- Right half of a camera aeroplane's pod; 3,000 a year. Lands on its belly on grass, 4 kg, 10 g shocks. Air must cool the electronics.
- Datum, mm: x from the joint with the port half, y aft from the nose, z up from the belly.
- Glued-in plates (underside z/thickness/half width/y): 29/3/37/304–420; 78/3/35/123–173; 144/2/44/78–432; 192/2/64/300–362; 221/6/64/432–454; 226/3/60/219–241.
- Boom Ø20, z61, from y478; formers 3 thick: y482, 84×70; y556, 60×50.
- Rear plate 46×46×4: y557, z228. Dome Ø98, on a ring Ø96: y52, z170, leaning 15°.
- Wing root: x70, y305–517, z222. Joiner Ø12 (y373, z232.2), pin Ø6 (465, 229.2), lug 18×3 (443, 228.5), connector frame 36×13 (404, 232).
- Canopy: y80–242, sill z229. GPS lid 40×42: y296. Bolt well Ø16: y443. Aerials Ø3: y283, 503.
- Packs 52×50 stand at y148 on z81.

The pod must take knocks and hold its plates without fasteners. Moulded bead foam does both. Parting it at x 0 lets one core form both bays and every groove, since all of them open towards the port half.

The general wall is 7.5 mm. It thickens locally into a collar round the packs' feet, a ledge under the GPS lid and a rib round the bolt well.

Each groove holds the last 1.6 mm of its plate, or 4 mm at the pack seat, between parallel faces, and then flares. Two are open above: the canopy's opening takes the whole upper face over the magnet strip, at z226, and the wing lug's slot takes 18.8 of the 22 mm over the nut plate, at z221. Glue alone keeps the strip down when the canopy is pulled off its magnets. When the halves close, the plates' free edges find their way in. Four tapered pegs, 7 mm across and 6 mm long, register the port half.

Two oval inlets, 38 × 9 and 30 × 13 mm at the throat, total 575 mm². The 44 × 20 mm outlet has 690 mm², so pressure doesn't build up under the canopy. An outline scored inside leaves about 4 mm of skin, where a second hatch can be cut.

The part in CadQuery (millimetres):

```python
"""Starboard shell. x runs to port here, so the shell lies at negative x: the brief's wing root, x70, is at -70."""

import math
import cadquery as cq

GLUE = 0.1  # bond line round what is let into foam
SEAM = 0.4  # gap round doors, lids and the canopy
PLY_PLAY, END_PLAY, LAND, FLARE = 0.3, 1, 1.6, (3, 2.5)  # grooves for plywood: play across and along, depth that is parallel, and the lead-in beyond it
DOME_Y = 52
DOME_Z = 170
DOME_R = 49
DOME_LEAN = 15
UPPER_BAY = [
    (DOME_Y, DOME_R, DOME_Z - DOME_R, DOME_Z + DOME_R, DOME_Z, 2, 2, DOME_LEAN),
    (84, 55, 124, 244, 180, 2.1, 2, 9),
    (150, 63, 130, 263, 192, 2.2, 2.1, 1),
    (238, 68, 135, 272, 200, 2.4, 2.2, 0),
    (318, 69, 140, 272, 205, 2.8, 2.3, 0),
    (438, 69, 150, 270, 210, 3, 2.3, 0),
    (505, 58, 170, 265, 220, 3, 2.4, 0),
    (545, 41, 187, 262, 226, 3, 2.8, 0),
    (561, 32, 194, 259, 228, 3, 3, 0),
]
LOWER_BAY = [
    (95, 5, 102, 138, 120, 2, 2, 0),
    (98, 15, 76, 146, 114, 2.3, 2.1, 0),
    (107, 27, 48, 154, 107, 2.6, 2.3, 0),
    (125, 38, 24, 164, 102, 3, 2.4, 0),
    (155, 46, 8, 174, 100, 3.6, 2.6, 0),
    (195, 50, 1, 180, 100, 4, 2.7, 0),
    (300, 50, 0, 180, 100, 4, 2.7, 0),
    (405, 50, 1, 180, 100, 4, 2.7, 0),
    (455, 49, 4, 160, 86, 3.2, 2.7, 0),
    (505, 45, 11, 113, 66, 2.5, 2.5, 0),
    (560, 36, 27, 94, 61, 2.3, 2.3, 0),
    (590, 24, 41, 81, 61, 2.1, 2.1, 0),
    (602, 14, 47, 75, 61, 2, 2, 0),
]
POD_WALL = 7.5
UPPER_ROOM_END, LOWER_ROOM_START, LOWER_ROOM_END = 548, 116, 560
ROOT_X, FAIRING_X, FAIRING_FLARE = 70, 42, 7
CANOPY_FRONT, CANOPY_REAR, SILL_Z, CANOPY_RAKE = 80, 242, 229, 10
INLETS = [(121, 183, 38, 9, 55), (149, 65, 30, 13, 37)]  # y, z, length, height, and the x from which the mouth flares
INLET_DISH = (14, 5, 16, 12)  # over this run the mouth moves forward, and grows longer and higher
OUTLET = (492, 196, 44, 20)  # larger than the inlets, so that no pressure lifts canopy and door
CHINE_Z, CHINE_DEPTH = 110, 1.2
DOOR_Y, DOOR_Z, DOOR_CORNER = (200, 400), (44, CHINE_Z), 10
DOOR_LUG_X = 33
SCORE_W = 3
SCORE_LEFT = 4
LID_Y, LID_HALF, LID_Z = (296, 338), 20, 267.5
PEGS, PEG_D, PEG_L = [(230, 10), (420, 11), (268, 262), (530, 253)], 7, 6
AERIALS, AERIAL_D = [(283, 326), (503, 280)], 3  # y, top
AERIAL_BOSS = (AERIALS[0][0], 263, 6)  # round the tall aerial's foot: y, z, radius
WING_Y = 305
WING_Z = 222
CHORD = 212
EDGE = 3.2
RAMP_S, RAMP_H = 146, 18.5  # behind this station the upper face is plane
RAMP = (RAMP_H - EDGE) / (CHORD - RAMP_S)
ROOT_FOIL = (0, 9, 30.5, 0, 0)  # leading edge, its height, crown, rise of the belly, rise of the trailing edge
SPAR_S = 68
SPAR_H = 10.2
JOINER_D = 12
PIN_S = 160
PIN_H = 7.2
PIN_D = 6
LUG_S = 138
LUG_H = 5
LUG_W = 18
LUG_T = 3
LUG_PLAY = 0.4
WINDOW_S, WINDOW_H = (86, 112), (4, 16)  # cable way through the roots
MPX_FRAME = (36, 13, 2)
BOLT_Y = WING_Y + LUG_S
BOOM_Z, BOOM_D, BOOM_Y = 61, 20, (478, 1018)
BATTERY_FLOOR = (29, 3)
PACK_SEAT = (78, 3)
UPPER_FLOOR = (144, 2)
SHELF = (192, 2)
FORMER_T = 3
PLATE_T = 3
BATTERY_FLOOR_EDGE = [(37, 304), (37, 420)]
PACK_SEAT_EDGE = [(31, 123), (35, 135), (35, 173)]
UPPER_FLOOR_EDGE = [(9, 37), (9, 68), (36, 78), (36, 140), (43, 175), (44, 195), (44, 410), (41, 432)]
SHELF_EDGE = [(64, 300), (64, 362)]
FORMERS = [(BOOM_Y[0] + 4, 84, 30, 100, 22), (LOWER_ROOM_END - FORMER_T - 1, 60, 36, 86, 22)]  # y, width, bottom, top, corner
PACK_Y = 148
PACK_WELL = (56, 52)
COLLAR_Z = (72.5, 92, 98)
COLLAR_T = 7
PUSHER_SIZE = 46
PUSHER_T = 4
CANOPY_MAGNET_Y = CANOPY_REAR - 12
LUG_TOP = WING_Z + LUG_H + LUG_T
SEAT_D = 16
SEAT_Z = (LUG_TOP + 1, 270)
SEAT_DRAFT = 2.5
NUT_PLATE_T = 6
GPS_SIZE = (25, 25, 8)


def arc_points(half, high, power):
    """Thirteen evenly spaced points on half a superellipse."""
    turns = [k * math.pi / 400 for k in range(401)]
    fine = [cq.Vector(half * math.copysign(abs(math.cos(t)) ** (2 / power), math.cos(t)), high * abs(math.sin(t)) ** (2 / power) * (0 < k < 400), 0) for k, t in enumerate(turns)]
    run = [0]
    for a, b in zip(fine, fine[1:]):
        run.append(run[-1] + (b - a).Length)
    points = [fine[0]]
    for k in range(1, 12):
        s = run[-1] * k / 12
        i = sum(r <= s for r in run) - 1
        points.append(fine[i] + (fine[i + 1] - fine[i]) * ((s - run[i]) / (run[i + 1] - run[i])))
    return [*points, fine[-1]], run[-1] / 12


def section(y, half, z0, z1, mid, above, below, lean):
    plane = cq.Plane(origin=(0, y, mid), xDir=(1, 0, 0), normal=(0, -math.cos(math.radians(lean)), -math.sin(math.radians(lean))))
    edges = []
    for high, power in ((z1 - mid, above), (z0 - mid, below)):
        points, step = arc_points(half, high, power)
        ways = [cq.Vector(0, math.copysign(step, way * high), 0) for way in (1, -1)]
        edges.append(cq.Edge.makeSpline(points, ways, parameters=list(range(13)), scale=False))
    return cq.Wire.assembleEdges(edges).moved(cq.Location(plane))


def even(rows, count):
    """Rows at even steps, on curves that pass through the given ones and never overshoot them."""
    steps = [math.hypot(b[0] - a[0], max(abs(v - u) for u, v in zip(a[1:4], b[1:4]))) for a, b in zip(rows, rows[1:])]
    rates = [[(v - u) / h for u, v in zip(a, b)] for a, b, h in zip(rows, rows[1:], steps)]
    slopes = [rates[0], *([2 * p * q / (p + q) if p * q > 0 else 0 for p, q in zip(a, b)] for a, b in zip(rates, rates[1:])), rates[-1]]
    out = []
    for i in range(count):
        s, k = i * sum(steps) / (count - 1), 0
        while k < len(steps) - 1 and s > steps[k]:
            s, k = s - steps[k], k + 1
        t, h = s / steps[k], steps[k]
        out.append([(1 + 2 * t) * (1 - t) ** 2 * a + t * (1 - t) ** 2 * h * p + t * t * (3 - 2 * t) * b + t * t * (t - 1) * h * q for a, b, p, q in zip(rows[k], rows[k + 1], slopes[k], slopes[k + 1])])
    return out


def row_at(rows, y):
    fine = even(rows, 200)
    k = min(max(sum(r[0] <= y for r in fine), 1), len(fine) - 1)
    t = (y - fine[k - 1][0]) / (fine[k][0] - fine[k - 1][0])
    return [a + t * (b - a) for a, b in zip(fine[k - 1], fine[k])]


def half_width(rows, y, z):
    _, half, z0, z1, mid, above, below, _ = row_at(rows, y)
    rise, power = ((z - mid) / (z1 - mid), above) if z > mid else ((mid - z) / (mid - z0), below)
    return half * max(1 - rise ** power, 0) ** (1 / power)


def inset(rows, stations, thickness=POD_WALL):
    """The rows of the room inside a wall."""
    out = []
    for y in stations:
        row, ahead, behind = (row_at(rows, y + step) for step in (0, -1, 1))
        wall = [thickness * math.hypot(1, (behind[i] - ahead[i]) / 2) for i in (1, 2, 3)]
        out.append((y, row[1] - wall[0], row[2] + wall[1], row[3] - wall[2], *row[4:]))
    return out


def body(rows, count):
    return cq.Solid.makeLoft([section(*row) for row in even(rows, count)])


def foil_curves(nose_s, nose_h, crown, belly, lift):
    """Bezier points of a wing section: upper nose, ramp, trailing edge, underside, lower nose."""
    run, chin = RAMP_S - nose_s, 0.14 * (RAMP_S - nose_s)
    nose, ramp, keel = (nose_s, nose_h), (RAMP_S, RAMP_H + lift), (nose_s + chin, belly)
    return [[nose, (nose_s, nose_h + 0.069 * run), (nose_s + 0.2 * run, crown), (RAMP_S - 0.4 * run, RAMP_H + lift + 0.4 * run * RAMP), ramp],
            [ramp, (CHORD, EDGE + lift)], [(CHORD, EDGE + lift), (CHORD, lift)],
            [(CHORD, lift), ((nose_s + CHORD) / 2, 0.8 * belly), keel],
            [keel, (nose_s + 0.35 * chin, belly), (nose_s, belly + 0.3 * (nose_h - belly)), nose]]


def foil(x, sizes, grow=0):
    """A wing section at x; grow swells it, for the root fairing."""
    edges = []
    for k, curve in enumerate(foil_curves(*sizes)):
        points = [cq.Vector(x, WING_Y + s + grow * (3 * s / CHORD - 2.4), WING_Z + h + grow * (h - 14) / 14 - grow * (k == 3 and s == CHORD or k == 2 and h == 0) * 0.6) for s, h in curve]
        edges.append(cq.Edge.makeLine(points[0], points[-1]) if len(points) == 2 or k == 3 else cq.Edge.makeBezier(points))
    return cq.Wire.assembleEdges(edges)


def slab(x, y, z):
    """A box between two values on each axis."""
    return cq.Workplane("XY").box(*(abs(b - a) for a, b in (x, y, z)), centered=False).translate((min(x), min(y), min(z)))


def both_sides(edge):
    return [*edge, *((-x, y) for x, y in reversed(edge))]


def middle(pair):
    return sum(pair) / 2


def length(pair):
    return pair[1] - pair[0]


upper_skin = body(UPPER_BAY, 24)
lower_skin = body(LOWER_BAY, 40)


def pod_skin():
    fairing = cq.Solid.makeLoft([foil(FAIRING_X, ROOT_FOIL, grow=FAIRING_FLARE), foil(ROOT_X, ROOT_FOIL)], True)
    return cq.Workplane(obj=upper_skin).union(lower_skin).union(fairing)


def canopy_profile():
    return [(CANOPY_FRONT, SILL_Z), (CANOPY_REAR, SILL_Z), (CANOPY_REAR + 60 * math.tan(math.radians(CANOPY_RAKE)), SILL_Z + 60), (CANOPY_FRONT, SILL_Z + 60)]


def upper_room():
    mouth = DOME_R - POD_WALL
    return body([(DOME_Y - 2.6, mouth, DOME_Z - mouth, DOME_Z + mouth, DOME_Z, 2, 2, DOME_LEAN), *inset(UPPER_BAY, [*(row[0] for row in UPPER_BAY[1:-2]), UPPER_ROOM_END])], 16)


def tray_groove(edge, level, land=LAND):
    """The plate lies on the groove's lower face; the mouth flares, so that the second shell finds the edge."""
    low, high = level[0] - GLUE / 2, sum(level) + PLY_PLAY

    def cut(x, y):
        half = [(x - land - FLARE[0], low - FLARE[1]), (x - land, low), (x + PLY_PLAY, low), (x + PLY_PLAY, high), (x - land, high), (x - land - FLARE[0], high + FLARE[1])]
        return cq.Wire.makePolygon([cq.Vector(across, y, z) for across, z in both_sides(half)], close=True)
    (x0, y0), *between, (x1, y1) = edge
    return cq.Solid.makeLoft([cut(x0, y0 - END_PLAY), *(cut(*point) for point in between), cut(x1, y1 + END_PLAY)], True)


def former_groove(y, width, bottom, top, corner):
    def outline(at, less):
        half, low, high = width / 2 - less, bottom + less, top - less
        wire = cq.Wire.makePolygon([cq.Vector(x, at, z) for x, z in ((-half, low), (half, low), (half, high), (-half, high))], close=True)
        return wire.fillet2D(corner - less, wire.Vertices())
    front, rear = y - PLY_PLAY, y + FORMER_T + GLUE / 2
    mouths = [cq.Solid.makeLoft([outline(face, LAND), outline(face + way * FLARE[1], LAND + FLARE[0])], True) for face, way in ((front, -1), (rear, 1))]
    return [cq.Solid.extrudeLinear(outline(front, -GLUE), [], cq.Vector(0, rear - front, 0)), *mouths]


def inlet(y, z, long, high, knee):
    run, ahead, longer, higher = INLET_DISH
    return cq.Solid.makeLoft([
        cq.Workplane("YZ", origin=(x, y - share * ahead, z)).ellipse((long + share * longer) / 2, (high + share * higher) / 2).val()
        for x, share in ((12, 0), (knee, 0), (knee + run, 1))
    ], True)


NUT_PLATE_EDGE, NUT_PLATE = [(64, BOLT_Y - 11), (64, BOLT_Y + 11)], (WING_Z + LUG_H - NUT_PLATE_T, NUT_PLATE_T)
MAGNET_STRIP_EDGE, MAGNET_STRIP = [(60, CANOPY_MAGNET_Y - 11), (60, CANOPY_MAGNET_Y + 11)], (SILL_Z - PLATE_T, PLATE_T)
POD_END, PUSHER_Z = UPPER_BAY[-1][0], UPPER_BAY[-1][4]


def door_score():
    """The starboard door is left shut: a groove inside marks where a builder may cut it free."""
    def block(grow):
        return (
            cq.Workplane("YZ", origin=(DOOR_LUG_X - 8, middle(DOOR_Y), middle(DOOR_Z)))
            .rect(length(DOOR_Y) + grow, length(DOOR_Z) + grow)
            .extrude(35)
            .edges("|X")
            .fillet(DOOR_CORNER + grow / 2)
        )
    return block(SCORE_W).cut(block(-SCORE_W)).intersect(lower_skin.moved(cq.Location(cq.Vector(-SCORE_LEFT, 0, 0))))


def pod_outside():
    """One side's skin, drawn to port, with all that is sunk into it from outside."""
    stations = [LOWER_BAY[0][0] + step for step in (CHINE_DEPTH, 3, 7, 15, 30, 55, 85, 116)]
    floor = [(half_width(LOWER_BAY, y - CHINE_DEPTH * (y < 115), CHINE_Z + 10 * (y < 100)) - CHINE_DEPTH * (y > 115), y) for y in stations]
    chine = (
        cq.Workplane("XY", origin=(0, 0, CHINE_Z - CHINE_DEPTH / 2))
        .moveTo(*floor[0])
        .spline(floor[1:], includeCurrent=True)
        .lineTo(60, stations[-1])
        .lineTo(60, 85)
        .lineTo(-2, 85)
        .lineTo(-2, stations[0])
        .close()
        .extrude(CHINE_DEPTH)
    )
    canopy = cq.Workplane("YZ").polyline(canopy_profile()).close().extrude(90, both=True)
    pod = pod_skin().cut(canopy).cut(chine)
    for sizes in INLETS:
        pod = pod.cut(inlet(*sizes))
    outlet = cq.Workplane("YZ", origin=(12, *OUTLET[:2])).ellipse(OUTLET[2] / 2, OUTLET[3] / 2).extrude(ROOT_X)
    return pod.cut(outlet).cut(root_holes(0.2)).cut(cable_window()).cut(frame_pocket((ROOT_X - MPX_FRAME[2] - PLY_PLAY, ROOT_X + 1)))


def pod_inside():
    """Both bays, and the grooves, seats and sockets that open on the centre plane."""
    lower_room = body(inset(LOWER_BAY, [LOWER_ROOM_START, *(row[0] for row in LOWER_BAY[3:-3]), LOWER_ROOM_END]), 22)
    bosses = (
        cq.Workplane("YZ")
        .pushPoints(PEGS)
        .circle(PEG_D + 1)
        .pushPoints([AERIAL_BOSS[:2]])
        .circle(AERIAL_BOSS[2])
        .extrude(80, both=True)
    )
    rooms = (
        cq.Workplane(obj=upper_room())
        .union(lower_room)
        .cut(bosses)
        .cut(slab((-80, 80), (BOLT_Y - 13, BOLT_Y + 13), (SEAT_Z[0], 290)))  # rib round the bolt seat
        .cut(slab((-80, 80), (DOME_Y, CANOPY_FRONT - 1), (SILL_Z, 290)))  # pad over the canopy's tongue
        .cut(slab((-80, 80), (LID_Y[0] - 4, LID_Y[1] + 4), (LID_Z - 4.5, 290)))  # ledge under the lid
    )

    # collar round the packs' feet, with a lead-in behind them
    rear = PACK_Y + PACK_WELL[1] / 2
    collar = (
        cq.Workplane("YZ")
        .polyline([(LOWER_ROOM_START - 1, COLLAR_Z[0]), (rear + COLLAR_T, COLLAR_Z[0]), (rear + COLLAR_T, COLLAR_Z[2]), (rear + COLLAR_T / 2, COLLAR_Z[2]), (rear - 1, COLLAR_Z[1]),
                   (LOWER_ROOM_START - 1, COLLAR_Z[1])])
        .close()
        .extrude(80, both=True)
    )
    well = (
        cq.Workplane("XY", origin=(0, PACK_Y, COLLAR_Z[0] - 1))
        .rect(*PACK_WELL)
        .extrude(sum(UPPER_FLOOR) + 5 - COLLAR_Z[0])
        .edges("|Z")
        .fillet(4)
    )
    rooms = rooms.cut(collar).union(well).union(door_score())

    for edge, level in ((BATTERY_FLOOR_EDGE, BATTERY_FLOOR), (UPPER_FLOOR_EDGE[2:], UPPER_FLOOR), (SHELF_EDGE, SHELF), (NUT_PLATE_EDGE, NUT_PLATE), (MAGNET_STRIP_EDGE, MAGNET_STRIP)):
        rooms = rooms.union(tray_groove(edge, level))
    rooms = rooms.union(tray_groove(PACK_SEAT_EDGE, PACK_SEAT, land=4))
    for sizes in FORMERS:
        for part in former_groove(*sizes):
            rooms = rooms.union(part)

    lid = slab((-LID_HALF - SEAM, LID_HALF + SEAM), (LID_Y[0] - SEAM, LID_Y[1] + SEAM), (LID_Z, LID_Z + 8))
    gps = cq.Workplane("XY", origin=(0, middle(LID_Y), LID_Z)).box(GPS_SIZE[0] + 3, GPS_SIZE[1] + 5, 14)
    aerials = cq.Workplane("XY", origin=(0, 0, 250)).pushPoints([(0, y) for y, top in AERIALS]).circle(AERIAL_D / 2 + GLUE / 2).extrude(26)
    seat = cq.Solid.makeCone(seat_radius(SEAT_Z[0] - 1) + GLUE / 2, seat_radius(SEAT_Z[1] + 3) + GLUE / 2, length(SEAT_Z) + 4, cq.Vector(0, BOLT_Y, SEAT_Z[0] - 1))
    boom = cq.Workplane("XZ", origin=(0, LOWER_ROOM_END - FORMER_T - 1, BOOM_Z)).circle(BOOM_D / 2 + GLUE).extrude(-50)
    pusher = (
        cq.Workplane("XZ", origin=(0, POD_END - PUSHER_T, PUSHER_Z))
        .rect(PUSHER_SIZE + GLUE, PUSHER_SIZE + GLUE)
        .extrude(-PUSHER_T - 2)
        .edges("|Y")
        .fillet(8)
    )
    pusher_way = cq.Workplane("XZ", origin=(0, UPPER_ROOM_END, PUSHER_Z)).circle(6).extrude(11, both=True)
    return rooms.union(lid).union(gps).union(aerials).union(seat).union(boom).union(pusher).union(pusher_way)


def pegs():
    return cq.Workplane("YZ", origin=(-1, 0, 0)).pushPoints(PEGS).circle(PEG_D / 2).extrude(PEG_L + 1, taper=3)


def pod_half():
    return pod_outside().cut(pod_inside()).intersect(slab((0, 100), (0, 700), (-10, 300)))


def seat_radius(z):
    return SEAT_D / 2 - (SEAT_Z[1] - z) * math.tan(math.radians(SEAT_DRAFT))


def root_holes(play):
    """Joiner, lug and rear pin, as they pass the wing's root."""
    return (
        cq.Workplane("YZ", origin=(12, WING_Y, WING_Z))
        .pushPoints([(SPAR_S, SPAR_H)])
        .circle(JOINER_D / 2 + play)
        .pushPoints([(PIN_S, PIN_H)])
        .circle(PIN_D / 2 + play)
        .pushPoints([(LUG_S, LUG_H + LUG_T / 2)])
        .rect(LUG_W + 2 * LUG_PLAY, LUG_T + 2 * LUG_PLAY)
        .extrude(ROOT_X)
    )


def cable_window():
    return (
        cq.Workplane("YZ", origin=(12, WING_Y + middle(WINDOW_S), WING_Z + middle(WINDOW_H)))
        .rect(length(WINDOW_S), length(WINDOW_H))
        .extrude(ROOT_X)
        .edges("|X")
        .fillet(1)
    )


def frame_pocket(x):
    """Room behind a root rib for the connector's frame."""
    y, z = WING_Y + middle(WINDOW_S), WING_Z + middle(WINDOW_H)
    half, high = MPX_FRAME[0] / 2 + 0.5, MPX_FRAME[1] / 2 + 0.5
    return slab(x, (y - half, y + half), (z - high, z + high))


shell = pod_half().mirror("YZ").union(pegs())

result = shell
```
